A wrapping robot's batteries and electrics need a smooth outer cover that shrugs off knocks and carries a hinged hood, 300 a year. From the floor under the rear axle, with x pointing back, the deck's top lies at z 262 and is 676 mm wide, its nose plates reach down to z 218, the rear wheels are 250 mm across, and a 204 mm wide mast rises behind x 87; eight lugs with M6 threads stand at z 288, x −515, −358, −180 and −15 on both sides, their faces 331 to 332.5 mm from the centre line. The hood's two hinges are at x −215 and −50 on the right, about pins at y 204, z 773; its lock is on the left at x −251, and the electrics inside reach z 612 and must be reached from above.

At 300 a year, a cover almost a metre long doesn't repay an injection mould. It is vacuum-formed in ABS over a raised, one-sided tool, then trimmed by router. The draw is deep, so a 12 mm sheet thins to about 4.1 mm. The form is one rounded dome with draft, which lets it off the tool and makes it stiff without ribs.

The hem lies 1 mm above the deck along the sides and drops to z 213 at the front, 5 mm below the nose plates, to hide them. The wheel arches leave 13 mm above the tyres, and the notch for the mast leaves 3 mm each side.

A large opening on top gives access to the electrics. Round it the edge turns inward as a gutter, with a 5 mm gap under the hood.

Eight 6.6 mm holes have flat 13 mm seats, because washers would rock on the curved face. Four 7 mm holes take rivet nuts for the hinges, and one hole takes the screw of the lock's keeper.

CAD program (CadQuery, mm):

```python
"""Shell."""

import cadquery as cq
from math import cos, radians, sin

SIDES = (-1, 1)  # left, right
CLEAR = {3: 3.4, 4: 4.5, 5: 5.5, 6: 6.6, 8: 9, 10: 11, 12: 13, 16: 17.5}


def holes(diameter, points, axis, depth):
    return cq.Compound.makeCompound([cq.Solid.makeCylinder(diameter / 2, depth, cq.Vector(p), axis) for p in points])


RIVET_NUT_D = 7
DECK_Z = 262
SIDE_FRONT = -571
SHELL_SCREW_X, SHELL_SCREW_Z, SHELL_SEAT_Y = (-515, -358, -180, -15), 288, (337.3, 338.8, 338.8, 338.8)
HEART = cq.Vector(-200, 0, 200)
BARREL = (342, 650, 3)  # half width, height, fullness
NOSE = (539, 458, 648, 2.2)  # length, half width, height, fullness
TAIL = (445, 445, 900, 2.3)
DOME_BLEND, DOME_DRAFT = 30, 0.022
SHELL_WALL = 4.1
HOOD_GAP = 5
HEM_Z, HEM_FRONT_Z, HEM_REAR_Z, HEM_SIDE_Z, HEM_STEP_X, HEM_CORNER, ARCH_R = 120, 213, 142, DECK_Z + 1, SIDE_FRONT - 4, 6, 143
EDGE = [
    (29, -326, 478, 16, -326, 492, 18, -282, 488),
    (-12, -332, 424, -22, -333, 443, -22, -287, 446),
    (-85, -332, 424, -85, -333, 443, -85, -287, 446),
    (-150, -332, 424, -150, -333, 443, -150, -280, 446),
    (-200, -332, 424, -200, -333, 443, -200, -274, 446),
    (-251, -332, 424, -251, -333, 443, -251, -272, 446),
    (-302, -332, 424, -302, -333, 443, -302, -274, 446),
    (-352, -332, 424, -352, -333, 443, -352, -280, 446),
    (-415, -332, 424, -415, -332, 443, -415, -287, 446),
    (-484, -330, 427, -478, -331, 445, -472, -287, 448),
    (-535, -312, 478, -524, -316, 490, -510, -272, 484),
    (-560, -260, 546, -550, -268, 555, -527, -238, 532),
    (-578, -190, 598, -570, -190, 613, -540, -176, 588),
    (-587, -105, 636, -579, -105, 650, -550, -98, 622),
    (-590, -15, 649, -582, -15, 663, -553, -15, 636),
    (-586, 72, 647, -578, 70, 661, -549, 64, 632),
    (-559, 149, 648, -552, 142, 664, -525, 127, 628),
    (-494, 198, 678, -490, 188, 698, -472, 168, 660),
    (-408, 203, 724, -408, 192, 760, -399, 172, 700),
    (-315, 203, 749, -315, 192, 768, -313, 172, 725),
    (-210, 203, 755, -210, 192, 771, -210, 172, 732),
    (-105, 203, 756, -105, 192, 771, -105, 172, 732),
    (0, 203, 755, -10, 192, 771, -10, 172, 722),
    (116, 209, 715, 56, 180, 778, 62, 160, 706),
    (143, 132, 738, 54, 120, 814, 76, 112, 728),
    (157, 65, 738, 48, 60, 854, 78, 58, 742),
    (160, 0, 738, 46, 10, 869, 78, 5, 746),
    (157, -65, 738, 46, -55, 838, 78, -52, 742),
    (142, -135, 738, 46, -125, 805, 76, -112, 728),
    (138, -206, 672, 45, -200, 769, 70, -175, 694),
    (113, -271, 610, 42, -258, 700, 60, -224, 646),
    (62, -305, 574, 36, -293, 630, 48, -256, 594),
    (43, -316, 532, 28, -313, 560, 35, -273, 542),
]
EDGE_STEPS = 6
SEAMS = range(15, len(EDGE) * EDGE_STEPS, 3 * EDGE_STEPS)  # the skins are laid up of patches, each three rows of the edge wide
KEYPAD_SLOPE = 25.5
KEYPAD = cq.Plane(origin=(-139, -91, 821), xDir=(1, 0, 0), normal=(0, -sin(radians(KEYPAD_SLOPE)), cos(radians(KEYPAD_SLOPE))))
GRIP_X = -251
HOOD_POLE, HOOD_BELLY = (-70, -25), 78  # in the keypad's plane; depth of the inner skin under it


def norm(power, *values):
    return sum(v**power for v in values) ** (1 / power)


def dome_reach(ray):
    """How far the dome lies from its heart, along a unit direction."""
    y, z = abs(ray.y), max(ray.z, 0)
    ends = [norm(n, max(side * ray.x, 0) / long, y / wide, z / high) for side, (long, wide, high, n) in ((-1, NOSE), (1, TAIL))]
    return 1 / (norm(DOME_BLEND, norm(BARREL[2], y / BARREL[0], z / BARREL[1]), *ends) + DOME_DRAFT * ray.z / BARREL[0])


def on_shell(point):
    ray = (point - HEART).normalized()
    return HEART + ray * dome_reach(ray)


def loop(points):
    """A smooth closed line, as points, inside a polygon."""
    points, ring = [cq.Vector(p) for p in points], []
    for a, b, c in zip(points[-1:] + points, points, points[1:] + points[:1]):
        ring += [a * ((1 - t) ** 2 / 2) + b * (0.5 + t - t * t) + c * (t * t / 2) for t in (k / EDGE_STEPS for k in range(EDGE_STEPS))]
    return ring


def along_ring(ring):
    return [((c - b).normalized() + (b - a).normalized()).normalized() for a, b, c in zip(ring[-1:] + ring, ring, ring[1:] + ring[:1])]


def skin(lines, spans, rounds):
    """Bands of rings from line to line. spans: (rings, the face they lie on or None); rounds: the setback of the blend at each inner line."""

    def set_back(ring, other, face, setback):
        points = []
        for p, q, tangent in zip(ring, other, along_ring(ring)):
            ray = (face(p + (q - p).normalized() * setback) if face else q) - p
            ray = ray - tangent * ray.dot(tangent)
            r = p + ray.normalized() * (setback if face else min(setback, 0.45 * ray.Length))
            points.append(face(r) if face else r)
        return points

    bands, start = [], lines[0]
    for k, (count, face) in enumerate(spans):
        last = k == len(spans) - 1
        end = lines[k + 1] if last else set_back(lines[k + 1], lines[k], face, rounds[k])
        between = [[(face or cq.Vector)(a + (b - a) * (i / (count - 1))) for a, b in zip(start, end)] for i in range(1, count - 1)]
        bands.append([start, *between, end])
        if not last:
            start = set_back(lines[k + 1], lines[k + 2], spans[k + 1][1], rounds[k])
            bands.append([end, *([a * (1 - t) ** 2 + b * (2 * t * (1 - t)) + c * (t * t) for a, b, c in zip(end, lines[k + 1], start)] for t in (0.2, 0.35, 0.5, 0.65, 0.8)), start])
    return bands


def inner_skin(bands, wall):
    """The same bands, one wall further in."""
    rings = [bands[0][0], *(ring for band in bands for ring in band[1:])]
    moved = []
    for k, ring in enumerate(rings):
        before, after, points = rings[max(k - 1, 0)], rings[min(k + 1, len(rings) - 1)], []
        for a, p, b, tangent in zip(before, ring, after, along_ring(ring)):
            back, on = p - a, b - p
            ray = back * (on.Length / back.Length) + on * (back.Length / on.Length) if 0 < k < len(rings) - 1 else b - a
            points.append(p + tangent.cross(ray).normalized() * wall)
        moved.append(points)
    starts = [sum(len(band) - 1 for band in bands[:k]) for k in range(len(bands))]
    return [moved[s : s + len(band)] for s, band in zip(starts, bands)]


def ring_wire(ring):
    """The ring as splines that run smoothly into each other at the seams."""
    edges, count = [], len(ring)
    for a, b in zip(SEAMS, (*SEAMS[1:], SEAMS[0] + count)):
        ends = [(ring[(k + 1) % count] - ring[(k - 1) % count]) * 0.5 for k in (a, b)]
        edges.append(cq.Edge.makeSpline([ring[k % count] for k in range(a, b + 1)], tangents=ends, parameters=list(range(b - a + 1)), scale=False))
    return cq.Wire.assembleEdges(edges)


def band_faces(bands):
    """The lofted sides of the bands, without the flat caps at their ends."""
    lofts = [cq.Solid.makeLoft([ring_wire(ring) for ring in band], len(band) == 2) for band in bands]
    return [face for loft in lofts for face in loft.Faces() if face.geomType() != "PLANE"]


def walled(bands, wall):
    """A wall of even thickness behind the bands, open at both ends."""
    inner = inner_skin(bands, wall)
    faces = band_faces([*bands, [bands[-1][-1], inner[-1][-1]], *inner, [inner[0][0], bands[0][0]]])
    return cq.Solid.makeSolid(cq.Shell.makeShell(faces))


def pole_ring(ring, radius, depth):
    """A circle parallel to the keypad, with a point for each of the ring's."""
    pole = cq.Vector(*HOOD_POLE, -depth)
    flat = [KEYPAD.toLocalCoords(p) - pole for p in ring]
    return [KEYPAD.toWorldCoords(pole + cq.Vector(p.x, p.y, 0).normalized() * radius) for p in flat]


def shell_bands():
    crest, rim, seat = (loop([row[k : k + 3] for row in EDGE]) for k in (0, 3, 6))
    crest, belly = [on_shell(p) for p in crest], pole_ring(seat, 90, HOOD_BELLY + 40)
    gutter = []
    for r, s, b, tangent in zip(rim, seat, belly, along_ring(seat)):
        down, inward = ((v - tangent * v.dot(tangent)).normalized() for v in (s - r, b - s))
        gutter.append(s + (down - inward) * (HOOD_GAP / max(down.cross(inward).Length, 0.6)))
    hem = []
    for p in crest:
        for _ in range(5):
            p = on_shell(cq.Vector(p.x, p.y, HEM_Z))
        hem.append(cq.Vector(p.x, p.y, HEM_Z))
    return skin([hem, crest, gutter, belly], [(14, on_shell), (2, None), (2, None)], [13, 9])


HATCH = [(140, -270, 60), (180, -120, 100), (180, 155, 50), (-290, 150, 110), (-372, 30, 100), (-365, -200, 100), (-310, -296, 60), (100, -296, 40)]  # in the keypad's plane
HATCH_DEPTH = 275
MAST_NOTCH = (87, 105, 8)
SPOT_FACE = 13
HINGE_X = (-215, -50)
HINGE_AXIS = (204, 773)
SHELL_LEAF = (43, 12.1, 36)
KEEPER = cq.Plane(origin=(GRIP_X, -261.7, 455.1), xDir=(1, 0, 0), normal=(0, -0.871, 0.491))
PAD_PITCH = 36


def leaf_place(leaf):
    """On the hinges' pin: x along it, z square to the cover under that leaf."""
    return cq.Plane(origin=(0, *HINGE_AXIS), xDir=(1, 0, 0), normal=(0, sin(radians(leaf[0])), cos(radians(leaf[0]))))


hem_cut = (
    cq.Workplane("XZ")
    .moveTo(-800, 0)
    .lineTo(400, 0)
    .lineTo(400, HEM_REAR_Z)
    .lineTo(0, HEM_REAR_Z)
    .lineTo(0, HEM_SIDE_Z)
    .lineTo(HEM_STEP_X + HEM_CORNER, HEM_SIDE_Z)
    .tangentArcPoint((HEM_STEP_X, HEM_SIDE_Z - HEM_CORNER), relative=False)
    .lineTo(HEM_STEP_X, HEM_FRONT_Z)
    .lineTo(-800, HEM_FRONT_Z)
    .close()
    .extrude(400, both=True)
)
arch = holes(2 * ARCH_R, [(0, -400, HEM_SIDE_Z - ARCH_R)], cq.Vector(0, 1, 0), 800)

notch_x, notch_y, corner = MAST_NOTCH
notch = (
    cq.Workplane("XY")
    .center((notch_x + 400) / 2, 0)
    .rect(400 - notch_x, 2 * notch_y)
    .extrude(800)
    .edges("|Z")
    .fillet(corner)
)

hatch = cq.Workplane(KEYPAD).polyline([(x, y) for x, y, _ in HATCH]).close().extrude(-HATCH_DEPTH)
for x, y, radius in HATCH:
    middle = KEYPAD.toWorldCoords((x, y, -HATCH_DEPTH / 2))
    hatch = hatch.edges(cq.selectors.NearestToPointSelector(middle.toTuple())).fillet(radius)

part = cq.Workplane(obj=walled(shell_bands(), SHELL_WALL)).cut(hem_cut).cut(arch).cut(notch).cut(hatch)

for s in SIDES:
    outward = cq.Vector(0, s, 0)
    part = part.cut(holes(CLEAR[6], [(x, s * 330, SHELL_SCREW_Z) for x in SHELL_SCREW_X], outward, 20))
    part = part.cut(holes(SPOT_FACE, [(x, s * y, SHELL_SCREW_Z) for x, y in zip(SHELL_SCREW_X, SHELL_SEAT_Y)], outward, 5))

part = part.cut(holes(CLEAR[5], [KEEPER.toWorldCoords((0, 0, 3))], KEEPER.zDir * -1, 12))

leaf = leaf_place(SHELL_LEAF)
nuts = [leaf.toWorldCoords((x + s * PAD_PITCH / 2, SHELL_LEAF[2], 3 - SHELL_LEAF[1])) for x in HINGE_X for s in SIDES]
part = part.cut(holes(RIVET_NUT_D, nuts, leaf.zDir * -1, 12))

result = part
```
